The back panel of a lifting housing, 3 mm thick, has a slot 65 mm wide that is open at the bottom edge, so that the panel can be lowered over a fixed bracket during assembly. Afterwards the slot's lowest part must be shut, and opened again for service. Measured from the panel's bottom edge, two M5 standoffs end level with the panel's inner face, 28 mm up; they stand 12 and 36 mm from the slot's left side. The foot of a 63 mm wide folding bellows will be glued to the upper edge. A fixed cover comes down to 92 mm above the datum at the end of travel. Flame-retardant, matching the white panel; 60 a year.

This is a small flat closure, so I rout it from the same 3 mm flame-retardant ABS sheet as the panel around it. It must not go on a laser: this plastic melts at the edge and gives off poisonous fumes, hydrogen cyanide among them. It then lies flush and takes the same paint.

A width of 63 mm leaves 1 mm on each side of the slot and matches the bellows. The height is 53 mm: the lower edge lines up with the panel, the screws have plenty of material above them, and the top stays 39 mm under the fixed cover when the lift is fully up.

Two 6.6 mm holes give the M5 screws some play, so that the hatch can be centred in its slot before they are tightened. Corners are rounded to 3 mm. Nothing loads it beyond the light pull of the bellows.

CAD program (CadQuery, mm):

```python
"""Lift hatch, seen from outside: x runs to the right and y up.

The panel's bottom edge is y = 1692, the slot's left side x = -62, and the panel's inner face z = 0.
"""

import cadquery as cq

WALL = 3
HATCH_BOTTOM = 1692
CLEAR = {3: 3.4, 4: 4.5, 5: 5.5, 6: 6.6, 8: 9, 10: 11, 12: 13.5, 16: 17.5}
SLOT_FROM = -62
SLOT_TO = 3
HATCH_TOP = 1745
HATCH_SCREWS = [(-50, 1720), (-26, 1720)]

result = (
    cq.Workplane("XY")
    .box(SLOT_TO - SLOT_FROM - 2, HATCH_TOP - HATCH_BOTTOM, WALL, centered=False)
    .translate((SLOT_FROM + 1, HATCH_BOTTOM, 0))
    .edges("|Z")
    .fillet(3)
    .cut(cq.Workplane("XY").pushPoints(HATCH_SCREWS).circle(CLEAR[6] / 2).extrude(WALL))
)
```
